Please design the left half of the fuselage of a 1.3 kg hand-launched model plane. Measure x from the centre plane, y aft from the nose, z up from the ground line, in mm.

The right half meets it at x = 0. Three 2 mm plates enter the wall by 3.4 with 14 long tabs: at y 118 and 214 (z 19), 290 and 368 (z 46), and 496 (z 56). A 3 mm square carbon tube, 480 long, lies along the wall from y 54, z 63.5. A hatch covers y 66 to 218. The wing frame sits at z 88.5 from y 233.8 to 403.3, and the tail unit at z 94.5 from y 457. A firewall 44 wide and 4.4 thick drops in from above, its rear face at y 604.

The wing frame has a 1.3 mm ladder that lies against the inside of the wall down to z 68, from y 242 to 378. Leave room too for a 1.2 mm nose cap over the front, back to a seam at y 27.5 to 44; the cameras, in a bay 85.2 wide from z 21 to 66.5, back to y 52; a 6 x 3 hatch magnet at x 37.5, y 207, its top at z 84; a cross bar at z 92, y 218.4 to 233.6; a 3 mm former at y 403.4, z 72 to 96; a GPS receiver 22 square, centred on y 430.5, from z 93 up; an air exhaust 60 wide in the belly, y 405 to 528; and fins under the belly, y 525 to 600, with screws at y 547 and 582.

A hand squeezes the sides with 50 N between y 214 and 358. Keep it light. Dry outdoor use; 5,000 a year.

The half must be light, yet firm where the hand grips. I mould it in foam of 150 g/l, split on the centre plane so that the plates are trapped when the halves close.

At rims, frames and the seats of the carbon tube and tabs the side wall is 7.5 thick; between them it is thinned to 4. From y 214 to 358 the side keeps its full 7.5, because a 4 mm wall would give far more under 50 N. Only above z 67.7, higher than the hand's recess, does the seat of the wing frame's ladder thin it, to between 6.4 and 4.7. A recess 0.8 deep with a raised tread stops the hand slipping and leaves 6.7 of wall there. The recess runs on past the hand, and where it crosses the thinned wall, from y 120 to 206 and 358 to 392, it leaves only 3.2.

Foam shrinks unevenly, so each tab slot is 15.6 long for a 14 tab and flares by 1.5 toward the inside. The plates then find their way in while the glue is wet. Four tapered keys, 4 deep, stand on the glue face and line up the other half. The firewall's slot is open above, so the mount can go in after the halves are joined.

CAD program (CadQuery, mm):

```python
"""Left fuselage half."""

import cadquery as cq

NOSE_Y, TAIL_Y = 22, 620  # the ends of the foam
SIDE_X, SIDE_Y, SIDE_Z = 54.5, 110, 18  # a point on the flat side
TAPER, LEAN = 0.038, 0.08  # the side runs in toward the tail and toward the top
BODY_ROWS = [(-2, 19.5, 71, 10.4, -0.02, 2.6, 6), (10, 15, 74.8, 7.6, 0, 2.6, 6.3), (22, 10.5, 78.6, 4.9, 0.018, 2.6, 6.8), (35, 8.2, 82.5, 2.6, 0.03, 2.6, 7.5),
             (50, 7, 86, 1.1, 0.03, 2.6, 8), (72, 6.6, 90.5, 0.2, 0.02, 2.6, 8), (110, 6.2, 95, 0, 0, 2.6, 8), (150, 5.9, 97, 0, 0, 2.6, 8), (200, 5.7, 96.5, 0, 0, 2.6, 7),
             (235, 5.6, 96, 0, 0, 2.6, 7), (335, 5.5, 99, 0, 0, 2.6, 7), (360, 11, 100, 0, 0, 2.2, 7), (405, 22.5, 101, 0, 0, 1.5, 7), (457, 33, 101, 0, 0, 1, 7),
             (528, 46.5, 101, 0, 0, 0.8, 6), (TAIL_Y, 56, 101, 0, 0, 0.8, 6)]
TOP_CROWN = 1.2
FOAM_WALL, THIN_WALL = 7.5, 4  # at rims, rods and frames, and between them
GLUE = 0.08  # bond line
NOSE_SEAM = [(35, 100), (35, 79), (31, 74), (27.5, 68), (29, 60), (34, 51), (38, 42), (40, 33), (43.5, 12), (44, -5)]
FRONT_HATCH_SEAM = [(66, 98), (92, 68), (186, 83.5), (218, 84)]
CROSS_BAR_Z = 92
SADDLE_Y, SADDLE_Z = (233.8, 403.3), 88.5
COWL_Y, COWL_SEAT_Z = (457, 624), 94.5
BAY_FLOOR_Z, REAR_FLOOR_Z, DECK_ROOF_Z = 19, 62, 88
WALL_POCKETS = [(60, 56, 392, 0, 58.8), (60, 410, 594, 68.2, DECK_ROOF_Z), (29, 48, 72, 60, 100)]  # out to, from, to, foot, head
FRAMES = [(118, 4), (214, 15), (290, 4)]  # foam ribs across floor and sides: station, width
CAMERA_BAY_HALF, CAMERA_BAY_Z, CAMERA_BAY_END = 42.6, (21, 66.5), 52
EXHAUST_Y, EXHAUST_Z, EXHAUST_HALF = (405, 528), (26.5, 37), 30
GRIP = [(112, 19), (116, 26), (131, 35), (162, 46), (209, 52), (273, 55), (340, 55.5), (405, 57.5), (473, 59), (543, 60.5), (590, 63), (543, 56), (473, 45), (405, 31), (339, 16), (274, 15.5), (147, 16), (118, 16.5)]
GRIP_DEPTH, TREAD_PITCH, TREAD_SIZE = 0.8, 7, (7, 2.6, 0.6)
THROW_Y = (FRAMES[1][0], 358)  # the sides keep their full thickness where the hand grips them for the throw
HALF_KEYS = [(214, 11.6), (36, 74.3), (470, 47), (451, 94.5)]  # the first sets the halves lengthwise
KEY_SIZE, KEY_TAPER = (4, 7, 4), (1.5, 0.5)  # deep, long, high; lost a side at the tip
LEAD_IN, END_PLAY = 1.5, 0.8  # of tabs and keys, for the scatter of the foam's shrinkage
ROD_SIDE = 3
ROD_LENGTH = 480
ROD_START = (54, 63.5)
MAGNET_D, MAGNET_T = 6, 3
FRONT_MAGNET = (37.5, 207, 84)
GPS_Y = 430.5
GPS_SIDE = 22
GPS_Z = (93, 103.5)
PLY, THICK_PLY, TAB, TAB_LENGTH = 2, 3, 3.4, 14
TRAY_Y, TRAY_Z, TRAY_HALF, TRAY_TABS = (19.5, 226), BAY_FLOOR_Z, 22, (118, 214)  # its nose is the floor of the camera bay
DECK_Z, DECK_TABS = 46, (290, 368)
ESC_DECK_Z, ESC_DECK_TABS = 56, (496,)
FORMER_Y, FORMER_Z = 403.4, (72, 96)
STRAP_T = 1.2
SIGNAL_PLUG = (8.8, 5.5, 2.8)
CAP_WALL = 1.2
ACTION_STRAP_X, ACTION_STRAP_WIDTH = 7, 12  # binds the camera to the tray; opened, it is the ribbon that draws the camera out
STRAP_WAY = ACTION_STRAP_X + ACTION_STRAP_WIDTH / 2 + 1
WING_LE = 236
ROOT_X = 38
FRAME_WALL = 1.3
LADDER_Y = (242, 378)
LADDER_Z = 68
BLISTER_Y = (290, 314)
FIN_ROOT = (21, 57)
FIN_TIP = (59.5, 24)
FIN_Y, FIN_TIP_Y, FIN_SEAT_Z, FIN_SCREWS = (525, 598), (548, 600), (52, 58.5), (547, 582)
FIREWALL_Y = 604
MOUNT_Y, MOUNT_HALF = 541, 19


def prism(points, plane, start, end):
    return cq.Workplane(plane).workplane(offset=start).polyline(points).close().extrude(end - start)


def block(x0, x1, y0, y1, z0, z1):
    return cq.Workplane("XY", origin=(x0, y0, z0)).box(x1 - x0, y1 - y0, z1 - z0, centered=False)


def both_sides(points):
    """A half outline and its mirror image about u = 0."""
    return [*points, *((-u, v) for u, v in points[::-1] if u)]


def shifted(points, by):
    """The closed line through the points, moved to its left."""
    spots, out = [cq.Vector(*p) for p in points], []
    for k, p in enumerate(spots):
        before, after = p - spots[k - 1], spots[(k + 1) % len(spots)] - p
        a, b = (cq.Vector(-v.y, v.x).normalized() for v in (before, after))
        q = p + (a + b) * (by / (1 + a.dot(b)))
        out.append((q.x, q.y))
    return out


def faired(rows, at):
    """The row at a station, on curves that pass through the given rows and never overshoot them."""
    k = min(max(sum(r[0] <= at for r in rows) - 1, 0), len(rows) - 2)
    rate = lambda i: [(v - u) / (rows[i + 1][0] - rows[i][0]) for u, v in zip(rows[i], rows[i + 1])]
    slope = lambda i: [2 * p * q / (p + q) if p * q > 0 else 0 for p, q in zip(rate(max(i - 1, 0)), rate(min(i, len(rows) - 2)))]
    h = rows[k + 1][0] - rows[k][0]
    t = (at - rows[k][0]) / h
    return [(1 + 2 * t) * (1 - t) ** 2 * a + t * (1 - t) ** 2 * h * p + t * t * (3 - 2 * t) * b + t * t * (t - 1) * h * q for a, b, p, q in zip(rows[k], rows[k + 1], slope(k), slope(k + 1))]


def steps(start, end, count):
    return [start + (end - start) * k / (count - 1) for k in range(count)]


def side_x(y, z):
    return SIDE_X - TAPER * (y - SIDE_Y) - LEAN * (z - SIDE_Z)


def side_plane(inset):
    """The fuselage's flat left side, moved in; u runs aft and v up, as y and z do."""
    return cq.Plane(origin=(side_x(0, 0) - inset, 0, 0), xDir=(-TAPER, 1, 0), normal=(1, TAPER, LEAN))


def within_wall():
    """All that lies inward of the side's foam wall."""
    return cq.Workplane(side_plane(FOAM_WALL)).rect(1500, 400).extrude(-100)


def body_section(y, inset):
    _, belly, top, lost, lean, crown, radius = faired(BODY_ROWS, y)
    belly, top, radius = belly + inset, top - inset, radius - inset
    half = lambda z: side_x(y, z) - lost - lean * (z - SIDE_Z) - inset
    low, high = belly + crown, top - TOP_CROWN
    spots = [(half(low) - radius, low), (half(low + radius), low + radius), (half(high - radius), high - radius), (half(high) - radius, high)]
    knees = [(half(low), low + 2 * crown * radius / spots[0][0]), (half(high), high - 2 * TOP_CROWN * radius / spots[3][0])]
    at = lambda p, way=1: cq.Vector(way * p[0], y, p[1])
    edges = [cq.Edge.makeBezier([at(spots[0], -1), cq.Vector(0, y, belly - crown), at(spots[0])]),
             cq.Edge.makeBezier([at(spots[3]), cq.Vector(0, y, top + TOP_CROWN), at(spots[3], -1)])]
    for way in (1, -1):
        edges += [cq.Edge.makeBezier([at(spots[0], way), at(knees[0], way), at(spots[1], way)]), cq.Edge.makeLine(at(spots[1], way), at(spots[2], way)),
                  cq.Edge.makeBezier([at(spots[2], way), at(knees[1], way), at(spots[3], way)])]
    return cq.Wire.assembleEdges([edges[k] for k in (0, 2, 3, 4, 1, 7, 6, 5)])


def body_skin(inset=0.0):
    return cq.Workplane(obj=cq.Solid.makeLoft([body_section(y, inset) for y in steps(BODY_ROWS[0][0], TAIL_Y, 41)]))


def root_x(y, out=0.0):
    """The root frames follow the fuselage's taper."""
    return ROOT_X + out - TAPER * (y - WING_LE)


def root_slab(inner, outer, y0, y1, z0, z1=140):
    """What lies between two planes parallel to the root frame's inner face."""
    return prism([(root_x(y0, inner), y0), (root_x(y0, outer), y0), (root_x(y1, outer), y1), (root_x(y1, inner), y1)], "XY", z0, z1)


ALONG_Y = "XZ"  # u is x, v is z, and offsets run forward


def inner_x(y, z):
    return side_x(y, z) - FOAM_WALL


def ahead_of_nose_seam():
    return (
        cq.Workplane("YZ", origin=(-70, 0, 0))
        .moveTo(*NOSE_SEAM[1])
        .spline(NOSE_SEAM[2:-1], includeCurrent=True)
        .lineTo(*NOSE_SEAM[-1])
        .lineTo(-10, -5)
        .lineTo(-10, 100)
        .lineTo(*NOSE_SEAM[0])
        .close()
        .extrude(140)
    )


def fin_roof():
    """All that lies under the lower fins' upper face."""
    (x0, z0), (x1, z1) = FIN_ROOT, FIN_TIP
    slope = (z0 - z1) / (x1 - x0)
    peak = z0 + slope * x0
    seat = lambda y: FIN_SEAT_Z[0] + (FIN_SEAT_Z[1] - FIN_SEAT_Z[0]) * (y - FIN_Y[0]) / (FIN_Y[1] - FIN_Y[0])
    roof = prism([(0, peak), (120, peak - 120 * slope), (-120, peak - 120 * slope)], ALONG_Y, -480, -650)
    return roof.intersect(prism([(480, seat(480)), (650, seat(650)), (650, -40), (480, -40)], "YZ", -130, 130))


def fin_plan(grow=0.0):
    half = [(24, FIN_Y[0]), (32, FIN_Y[0] + 4), (FIN_TIP[0], FIN_TIP_Y[0]), (FIN_TIP[0], FIN_TIP_Y[1]), (FIN_ROOT[0], FIN_Y[1])]
    return prism(shifted(both_sides(half), -grow), "XY", 0, 70)


def grip_recess():
    """The hand grip: a shallow recess with a herringbone tread."""
    floor = side_plane(GRIP_DEPTH)
    edge = prism(shifted(GRIP, 2.6), "XY", -1, 1).val()
    long, wide, high = TREAD_SIZE
    spots = [(GRIP[0][0] + TREAD_PITCH * i, GRIP[0][1] + TREAD_PITCH * j, 45 if (i + j) % 2 else -45) for i in range(70) for j in range(7)]
    lozenge = prism([(-long / 2, 0), (0, -wide / 2), (long / 2, 0), (0, wide / 2)], "XY", 0, high).val()
    treads = [lozenge.moved(floor.location * cq.Location((u, v, 0), (0, 0, 1), turn)) for u, v, turn in spots if edge.isInside(cq.Vector(u, v, 0))]
    return prism(GRIP, floor, 0, 3).cut(cq.Workplane().newObject(treads))


def rod_place():
    y, z = ROD_START
    return cq.Plane(origin=(inner_x(y, z) + ROD_SIDE / 2, y, z), xDir=(1, TAPER, 0), normal=(-TAPER, 1, 0)).location


def tab_slot(y, z):
    """It flares toward the bay."""
    wall, top, half = inner_x(y, z), z + PLY + GLUE, TAB_LENGTH / 2 + END_PLAY
    low, high = max(z - LEAD_IN, BAY_FLOOR_Z), top + LEAD_IN
    return prism([(wall - 4, low), (wall, low), (wall + LEAD_IN, z), (wall + TAB + 0.3, z), (wall + TAB + 0.3, top), (wall + LEAD_IN, top), (wall, high), (wall - 4, high)], ALONG_Y, -y - half, -y + half)


TABS = [(y, z) for z, tabs in ((TRAY_Z, TRAY_TABS), (DECK_Z, DECK_TABS), (ESC_DECK_Z, ESC_DECK_TABS)) for y in tabs]


def former_outline(grow=0.0):
    """It slides aft between the walls, into the front of the fuselage's deck."""
    low, high = FORMER_Z
    return both_sides([(inner_x(FORMER_Y + THICK_PLY, z) - GLUE + grow, z + way * grow) for z, way in ((low, -1), (high, 1))])


def wall_pockets():
    """Thin the floor and sides between the frames, the rod, the hand's grip and the pads round the decks' tabs."""
    half = TAB_LENGTH / 2 + END_PLAY + 3
    pockets = cq.Workplane()
    for x, *window in WALL_POCKETS:
        pockets = pockets.add(block(-1, x, *window))
    pockets = pockets.combine()
    for y, wide in FRAMES:
        pockets = pockets.cut(block(-2, 70, y - wide / 2, y + wide / 2, -1, 60))
    pockets = pockets.cut(block(0, 70, *THROW_Y, -1, 60).cut(within_wall()))
    for y, z in TABS:
        foot, head = (z - 10, z + PLY + 4.5) if z == TRAY_Z else (z - 4.5, 60)
        pockets = pockets.cut(block(inner_x(y, z) - 2, 70, y - half, y + half, foot, head))
    return pockets.intersect(body_skin(THIN_WALL))


def fuselage_shell():
    """The left half, without its keys."""
    (lip_y, ramp_y), (lip_z, roof_z) = EXHAUST_Y, EXHAUST_Z
    bay = prism([(CAMERA_BAY_END - 4, CAMERA_BAY_Z[0]), (CAMERA_BAY_END, BAY_FLOOR_Z), (356, BAY_FLOOR_Z), (392, lip_z), (lip_y - 3, lip_z), (lip_y - 3, roof_z + THIN_WALL), (456, 45), (462, 52), (478, 52), (482, 47.2),
                 (515, 50), (FIN_Y[0] - 2, 55.4), (MOUNT_Y - 6, REAR_FLOOR_Z), (FIREWALL_Y - 5, REAR_FLOOR_Z), (FIREWALL_Y - 5, 110), (COWL_Y[0] + 1, 110), (COWL_Y[0] + 1, DECK_ROOF_Z), (FORMER_Y, DECK_ROOF_Z), (FORMER_Y, 110),
                 (80, 110), (80, 74), (62, 72), (CAMERA_BAY_END - 4, CAMERA_BAY_Z[1])], "YZ", -1, 59)
    bay = bay.intersect(within_wall())
    bay = bay.cut(block(FRONT_MAGNET[0] - 6.5, 40, FRONT_MAGNET[1] - 7, FRONT_MAGNET[1] + 7, FRONT_MAGNET[2] - 8, 112))  # pad for the magnet

    half = body_skin().intersect(block(0, 80, NOSE_Y, TAIL_Y + 5, -10, 120))
    half = half.cut(ahead_of_nose_seam().cut(body_skin(CAP_WALL + GLUE)))  # spigot for the nose cap
    # seats of the hatches, cross bar, root frames and cowl
    half = half.cut(prism([*FRONT_HATCH_SEAM, (FRONT_HATCH_SEAM[-1][0], CROSS_BAR_Z), (SADDLE_Y[0], CROSS_BAR_Z), (SADDLE_Y[0], SADDLE_Z), (SADDLE_Y[1], SADDLE_Z), (SADDLE_Y[1], 115), (FRONT_HATCH_SEAM[0][0], 115)], "YZ", -1, 69))
    half = half.cut(block(-1, 69, COWL_Y[0], TAIL_Y + 5, COWL_SEAT_Z, 115))
    half = half.cut(bay)
    half = half.cut(wall_pockets())
    half = half.cut(block(-1, CAMERA_BAY_HALF, NOSE_Y - 1, CAMERA_BAY_END, *CAMERA_BAY_Z))
    half = half.cut(block(-1, STRAP_WAY, NOSE_Y - 1, CAMERA_BAY_END + 1, CAMERA_BAY_Z[1] - 1, CAMERA_BAY_Z[1] + STRAP_T))  # the camera's strap
    sunk = TRAY_Z - STRAP_T - 0.3  # under that strap, and as the tray's lead-in over the frames
    half = half.cut(prism([(-1, sunk), (STRAP_WAY, sunk), (STRAP_WAY + 3, TRAY_Z), (TRAY_HALF + 0.3, TRAY_Z), (TRAY_HALF + 0.3, TRAY_Z + PLY + 1), (-1, TRAY_Z + PLY + 1)], ALONG_Y, 1 - NOSE_Y, -TRAY_Y[1]))
    half = half.cut(block(-1, MOUNT_HALF + 3 + GLUE, FIREWALL_Y - 5.1, FIREWALL_Y + GLUE, 60, 110))  # slot for the firewall
    half = half.cut(block(-1, MOUNT_HALF, FIREWALL_Y - 1, TAIL_Y + 1, 60, 110))  # motor bay
    half = half.cut(block(-1, 15.5, FIREWALL_Y + 6, TAIL_Y + 1, 40, 61))
    # exhaust and its ramp
    belly = faired(BODY_ROWS, ramp_y)[1]
    exhaust = prism([(lip_y - 4, lip_z), (lip_y, lip_z), (lip_y, 10), (ramp_y, 10), (ramp_y, belly + 0.3), (lip_y + 3, roof_z), (lip_y - 4, roof_z)], "YZ", -1, 39)
    half = half.cut(exhaust.intersect(prism([(-2, 390), (EXHAUST_HALF, 390), (EXHAUST_HALF, lip_y + 3), (EXHAUST_HALF - 3, ramp_y + 1), (-2, ramp_y + 1)], "XY", 0, 70)))
    half = half.cut(fin_roof().intersect(fin_plan(0.2)))
    half = half.cut(cq.Workplane("XY", origin=(0, 0, 45)).pushPoints([(0, y) for y in FIN_SCREWS]).circle(7.4 / 2).extrude(REAR_FLOOR_Z + 1 - 45))
    half = half.cut(block(-1, GPS_SIDE / 2 + 0.2, GPS_Y - GPS_SIDE / 2 - 0.2, GPS_Y + GPS_SIDE / 2 + 0.2, GPS_Z[0], 110))
    half = half.cut(block(-1, 17.6, GPS_Y - 17.6, GPS_Y + 17.6, GPS_Z[1] - 3.2, 110))  # seat of the surround
    half = half.cut(block(-1, SIGNAL_PLUG[0] / 2 + 0.6, GPS_Y - 11, GPS_Y - 5, DECK_ROOF_Z - 1, GPS_Z[0] + 1))  # passes its lead with the plug
    half = half.cut(root_slab(-10, FRAME_WALL + GLUE, LADDER_Y[0] - 0.3, LADDER_Y[1] + 0.3, LADDER_Z - 0.3))
    half = half.cut(block(20, 60, BLISTER_Y[0] + 1, BLISTER_Y[1] - 1, SADDLE_Z - 2.9, 100))  # clears the frame's blister
    for at in TABS:
        half = half.cut(tab_slot(*at))
    half = half.cut(prism(former_outline(2 * GLUE), ALONG_Y, -FORMER_Y - THICK_PLY, -SADDLE_Y[1] + 0.5))
    half = half.cut(block(-4, ROD_SIDE / 2, -ROD_SIDE / 2 - GLUE, ROD_SIDE / 2 + GLUE, -0.5, ROD_LENGTH + 0.5).val().moved(rod_place()))
    half = half.cut(cq.Workplane("XY", origin=FRONT_MAGNET).workplane(offset=-MAGNET_T).circle((MAGNET_D + 0.1) / 2).extrude(MAGNET_T + 1))
    return half.cut(grip_recess())


def key(y, z):
    """A tapered key on the left half's glue face."""
    deep, long, high = KEY_SIZE
    root, tip = ((long - 2 * KEY_TAPER[0] * f, high - 2 * KEY_TAPER[1] * f) for f in (-0.1, 1))
    return cq.Workplane("YZ", origin=(0.1 * deep, y, z)).rect(*root).workplane(offset=-1.1 * deep).rect(*tip).loft(ruled=True)


half = fuselage_shell()
for spot in HALF_KEYS:
    half = half.union(key(*spot))

result = half
```
